Forearm casing of a six-axis robot; it carries the wrist and its drives. Datum: elbow axis Y, forearm X, Z up; mm.

- Elbow reducer, entered from −Y: pilot 248, flange 295 seated at y −95, twelve M12 on 272. Its room holds oil.
- Elbow motor: face y 22, pilot 130, four M12 on 200.
- Two shaft motors: faces x −145, axes z 165, y ±56; pilots 80, four M8 on 120. Their 28 mm shafts run forward.
- Wrist: face x 690, axis z 115, pilot 204; twelve M10 and an 8 mm dowel on 246.
- A motor inside is plugged in by hand near x 410, from +Y.
- On −Y: a 50 mm cable grommet at x 285, z 95; a hose clamp at x 400, z 135, with two M6, 94 apart in height.
- Cable plate above: two M12 at z 252, x −105 and 265.
- Gauge bracket below: two M5 at z −160, y −85 and −67.
- Elbow torque 9.3 kNm peak; the elbow lifts this weight.
- 20 a year.

The elbow has to lift this piece, so it is aluminium. Its closed, curved hollow with bosses suits sand casting at 20 a year: it is cast on its side round three cores.

The walls are about 14 mm. Away from the hand hole, 9.3 kNm puts only some 14 MPa on a rounded section of about 255 x 232 mm.

The elbow is a drum that stands across the hollow. It leaves 22 mm of metal round the 248 mm bore, keeps the oil in, and lets the two 28 mm shafts pass 5 mm above it. Two plugged holes beside the motor's pilot fill and drain it.

A 110 mm hand hole at x 410 reaches the inner motor's plugs. Raised pads and posts give the clamp, the grommet and the cable plate faces that can be milled without touching the curved skin. The wrist flange is 22 mm thick, with a narrower neck behind it for the screw heads.

The model, in CadQuery:

```python
"""Arm housing."""

import math
import cadquery as cq

PITCH = {3: 0.5, 4: 0.7, 5: 0.8, 6: 1, 8: 1.25, 10: 1.5, 12: 1.75, 16: 2, 20: 2.5}
TAP_DRILL = {3: 2.5, 4: 3.3, 5: 4.2, 6: 5, 8: 6.8, 10: 8.5, 12: 10.2, 16: 14, 20: 17.5}
CLEAR = {3: 3.4, 4: 4.5, 5: 5.5, 6: 6.6, 8: 9, 10: 11, 12: 13.5, 16: 17.5, 20: 22}
LEAD_IN = 0.8
WIDE_STEP = 22
DRAFT = math.tan(math.radians(2))
X, Y, Z = cq.Vector(1, 0, 0), cq.Vector(0, 1, 0), cq.Vector(0, 0, 1)


def frame(origin, z_dir, x_dir=X):
    """A place whose Z runs along z_dir."""
    return cq.Location(cq.Plane(cq.Vector(*origin), x_dir, z_dir))


def circle_of(pitch_d, count, start=0.0):
    """Evenly spaced points of a bolt circle."""
    return on_circle(pitch_d, [start + 360 * k / count for k in range(count)])


def on_circle(pitch_d, angles):
    return [(pitch_d / 2 * math.cos(math.radians(a)), pitch_d / 2 * math.sin(math.radians(a))) for a in angles]


def pos(x, y, z=0):
    return cq.Location(cq.Vector(x, y, z))


def up(z):
    return pos(0, 0, z)


def spin(angle, axis=Z):
    return cq.Location(cq.Vector(0, 0, 0), axis, angle)


FLIP = spin(180, X)
ELBOW_OFFSET = 115
REDUCER = {"A3": dict(pilot_d=248, flange=(20, 45), case=(12, circle_of(272, 12, 15)))}
MAIN_MOTOR = dict(pilot_d=130, screws=(12, circle_of(200, 4, 45)))
WRIST_MOTOR = dict(pilot_d=80, screws=(8, circle_of(120, 4, 45)))
MOTOR_WELL_D = 256
MODULE = 2
A3_FACE = 140
ARM_REAR, ARM_FRONT, ARM_FLANGE_D, ARM_FLANGE, ARM_NECK_D = -145, 690, 268, 22, 226
ARM_ROWS = [
    (ARM_REAR, 92, 234, -126, 126, 7),
    (-60, 30, 234, -124, 124, 5),
    (100, -62, 231, -120, 120, 3.6),
    (300, -26, 229, -116, 116, 2.8),
    (500, 0, 227, -112, 112, 2.2),
    (680, 3, 227, -111, 111, 2),
]
ARM_ROOM = [
    (-112, 110, 218, -106, 106, 4.5),
    (-50, 60, 219, -109, 109, 4.5),
    (100, -46, 217, -106, 106, 3.5),
    (300, -12, 215, -102, 102, 2.8),
    (500, 13, 214, -99, 99, 2.2),
    (691, 16, 214, -98, 98, 2),
]
ELBOW_R, ELBOW_NEAR, A3_MOTOR_Y = 160, 133, 22
A3_AT = frame((0, -A3_FACE, 0), Y)
A3_MOTOR_AT = frame((0, A3_MOTOR_Y, 0), Y)
WRIST_PINION, WRIST_WHEEL, SHAFT_ANGLE = 25, 50, 48
SHAFT_RADIUS = MODULE * (WRIST_PINION + WRIST_WHEEL) / 2
A4_LINE = frame((0, 0, ELBOW_OFFSET), X, Z)  # Z runs along the forearm from the elbow, X points up
SHAFT_SPOTS = on_circle(2 * SHAFT_RADIUS, (SHAFT_ANGLE, -SHAFT_ANGLE))
REAR_MOTORS = [A4_LINE * pos(x, y, ARM_REAR) * spin(180, Y) for x, y in SHAFT_SPOTS]
REAR_MOTOR_SEAT = [(WRIST_MOTOR["pilot_d"], 5), (44, 45)]
WRIST_CIRCLE = 246
WRIST_SCREWS = circle_of(WRIST_CIRCLE, 12, 15)
WRIST_DOWEL = on_circle(WRIST_CIRCLE, [0])
HAND_HOLE, HAND_HOLE_D, HAND_HOLE_SCREWS = frame((410, 136, 100), Y), 110, circle_of(130, 4, 45)
ARM_POSTS = [pos(x, 0, 252) for x in (-105, 265)]
ARM_PAD, ARM_GLAND, GROMMET_HOLE = frame((400, -122, 135), -Y), frame((285, -124, 95), -Y), 50
ARM_SEATS = {
    "A3": (A3_AT * up(A3_FACE - ELBOW_NEAR) * FLIP, [(298, 38), (REDUCER["A3"]["pilot_d"], 125)]),
    "A3 motor": (A3_MOTOR_AT, [(MAIN_MOTOR["pilot_d"], 31)]),
    "wrist": (A4_LINE * up(ARM_FRONT), [(204, 8)]),
    "gland": (ARM_GLAND, [(GROMMET_HOLE, 28)]),
}
OIL_PORTS = [(0, 110), (0, -110)]
GAUGE_SCREWS = [(-44, 0), (-62, 0)]
GAUGE_FOOT = frame((0, -129, -ELBOW_R), -Z, -Y)  # X runs along the feeler, from the face that the cartridge is screwed against
HOSE_D = 66


def rod(d, z0, z1, at, spots=((0, 0),)):
    return cq.Workplane(cq.Plane(at * up(z0))).pushPoints(list(spots)).circle(d / 2).extrude(z1 - z0)


def turned(profile, at):
    """Revolves corners (r, z) about the Z of at."""
    body = cq.Workplane("XZ").polyline(profile).close().revolve(360, (0, 0, 0), (0, 1, 0))
    return cq.Workplane(obj=body.val().moved(at))


def seat(at, steps):
    """A stepped bore (d, depth) under the face at, with a lead-in at its mouth and on each wide step."""
    line, top, above = [(0, 0)], 0, math.inf
    for d, depth in steps:
        line += [(d / 2 + LEAD_IN, -top), (d / 2, -top - LEAD_IN)] if above - d >= WIDE_STEP else [(d / 2, -top)]
        line.append((d / 2, -depth))
        top, above = depth, d
    return turned(line + [(0, -top)], at)


def drilled(at, spots, d, depth):
    return rod(d, -depth, 0, at, spots)


def tapped(at, m, spots, depth):
    """Blind threads under the face at; the tap drill runs two pitches deeper."""
    return drilled(at, spots, m, depth).union(drilled(at, spots, TAP_DRILL[m], depth + 2 * PITCH[m]))


def boss(at, d, height):
    """A drafted round boss whose top is the face at."""
    return turned([(0, 0), (d / 2, 0), (d / 2 + height * DRAFT, -height), (0, -height)], at)


def pad(at, length, width, height):
    """A drafted oblong boss whose top is the face at."""
    top = cq.Sketch().rect(length, width).vertices().fillet(12).reset()
    root = cq.Sketch().rect(length + height / 5, width + height / 5).vertices().fillet(12 + height / 10).reset()
    return cq.Workplane(cq.Plane(at)).placeSketch(root.moved(up(-height)), top).loft()


def cast_section(x, z0, z1, far, near, n):
    """A casting's outline across X: z0 to z1 high, from y = -far to -near, n for how full it is, drafted from y = 0."""
    z, half, edges = (z0 + z1) / 2, (z1 - z0) / 2, []
    for deep in (near, far):
        lean = 1.5 * DRAFT * abs(deep)
        turns = [k * math.pi / 200 for k in range(201)]
        rise = [abs(math.sin(t)) ** (2 / n) if 0 < k < 200 else 0 for k, t in enumerate(turns)]
        fine = [
            (-deep * r, z + (half - lean * r) * math.copysign(abs(math.cos(t)) ** (2 / n), math.cos(t)))
            for t, r in zip(turns, rise)
        ]
        run = [0]
        for a, b in zip(fine, fine[1:]):
            run.append(run[-1] + math.dist(a, b))
        between = []
        for k in range(1, 12):
            s = run[-1] * k / 12
            i = sum(r <= s for r in run) - 1
            t = (s - run[i]) / (run[i + 1] - run[i])
            between.append([a + (b - a) * t for a, b in zip(fine[i], fine[i + 1])])
        ways = [cq.Vector(0, -way * deep, -lean).normalized() * (run[-1] / 12) for way in (1, -1)]
        points = [cq.Vector(x, *p) for p in (fine[0], *between, fine[-1])]
        edges.append(cq.Edge.makeSpline(points, tangents=ways, parameters=list(range(13)), scale=False))
    return cq.Wire.assembleEdges(edges)


def flowing(rows, count=20):
    """A smooth body through rows (x, z0, z1, far, near, n), lofted at even steps on curves that never overshoot them."""
    steps = [math.hypot(b[0] - a[0], max(abs(v - u) for u, v in zip(a[1:5], b[1:5]))) for a, b in zip(rows, rows[1:])]
    rates = [[(v - u) / h for u, v in zip(a, b)] for a, b, h in zip(rows, rows[1:], steps)]
    slopes = [
        rates[0],
        *([2 * p * q / (p + q) if p * q > 0 else 0 for p, q in zip(a, b)] for a, b in zip(rates, rates[1:])),
        rates[-1],
    ]
    sections = []
    for i in range(count):
        s, k = i * sum(steps) / (count - 1), 0
        while k < len(steps) - 1 and s > steps[k]:
            s, k = s - steps[k], k + 1
        t, h = s / steps[k], steps[k]
        row = [
            (1 + 2 * t) * (1 - t) ** 2 * a + t * (1 - t) ** 2 * h * p + t * t * (3 - 2 * t) * b + t * t * (t - 1) * h * q
            for a, b, p, q in zip(rows[k], rows[k + 1], slopes[k], slopes[k + 1])
        ]
        sections.append(cast_section(*row))
    return cq.Workplane(obj=cq.Solid.makeLoft(sections))


def arm_skin():
    elbow = turned(
        [(0, -ELBOW_NEAR), (ELBOW_R, -ELBOW_NEAR), (ELBOW_R + 5, 0), (ELBOW_R + 4, A3_MOTOR_Y), (0, A3_MOTOR_Y)],
        frame((0, 0, 0), Y),
    )
    elbow = elbow.faces(">Y").edges().fillet(18)
    neck = turned(
        [
            (0, -70),
            (104, -70),
            (ARM_NECK_D / 2, -ARM_FLANGE - 8),
            (ARM_NECK_D / 2, -ARM_FLANGE),
            (ARM_FLANGE_D / 2, -ARM_FLANGE),
            (ARM_FLANGE_D / 2, 0),
            (0, 0),
        ],
        ARM_SEATS["wrist"][0] * spin(90),
    )
    motor_well = turned(
        [(0, 0), (MOTOR_WELL_D / 2 + 1, 0), (MOTOR_WELL_D / 2 + 5, 110), (0, 110)],
        A3_MOTOR_AT * spin(120),
    )
    skin = (
        flowing(ARM_ROWS)
        .union(elbow)
        .union(neck)
        .cut(motor_well)
        .union(boss(HAND_HOLE, 150, 80))
        .union(pad(ARM_PAD, 44, 118, 45))
        .union(boss(ARM_GLAND, 72, 30))
    )
    for post in ARM_POSTS:
        skin = skin.union(rod(50, -35, 0, post))
    return skin


def arm_room():
    elbow_wall = turned(
        [(0, -140), (164, -140), (164, -82), (149, -76), (146, -55), (146, 140), (0, 140)],
        frame((0, 0, 0), Y, -Z),
    )
    return (
        flowing(ARM_ROOM)
        .cut(elbow_wall)
        .union(rod(HAND_HOLE_D, -80, 1, HAND_HOLE))
        .union(rod(GROMMET_HOLE - 6, -40, 1, ARM_GLAND))
    )


def clamp_screws(d):
    return [(0, -d / 2 - 14), (0, d / 2 + 14)]


arm = arm_skin().cut(arm_room())
for at, steps in ARM_SEATS.values():
    arm = arm.cut(seat(at, steps))
arm = arm.cut(tapped(A3_AT * up(REDUCER["A3"]["flange"][1]) * FLIP, *REDUCER["A3"]["case"], 24))
arm = arm.cut(tapped(A3_MOTOR_AT, *MAIN_MOTOR["screws"], 22))
for at in REAR_MOTORS:
    arm = arm.cut(seat(at, REAR_MOTOR_SEAT))
    arm = arm.cut(tapped(at, *WRIST_MOTOR["screws"], 16))
arm = (
    arm.cut(drilled(ARM_SEATS["wrist"][0], WRIST_SCREWS, CLEAR[10], ARM_FLANGE))
    .cut(drilled(ARM_SEATS["wrist"][0], WRIST_DOWEL, 8.05, ARM_FLANGE))
    .cut(tapped(HAND_HOLE, 5, HAND_HOLE_SCREWS, 10))
    .cut(tapped(ARM_PAD, 6, clamp_screws(HOSE_D), 15))
    .cut(cq.Workplane(cq.Plane(GAUGE_FOOT)).center(-33, 0).rect(86, 80).extrude(10))
    .cut(tapped(GAUGE_FOOT, 5, GAUGE_SCREWS, 10))
    .cut(rod(8, -32, 3, A3_MOTOR_AT, OIL_PORTS))
)
for post in ARM_POSTS:
    arm = arm.cut(tapped(post, 12, [(0, 0)], 24))

result = arm
```
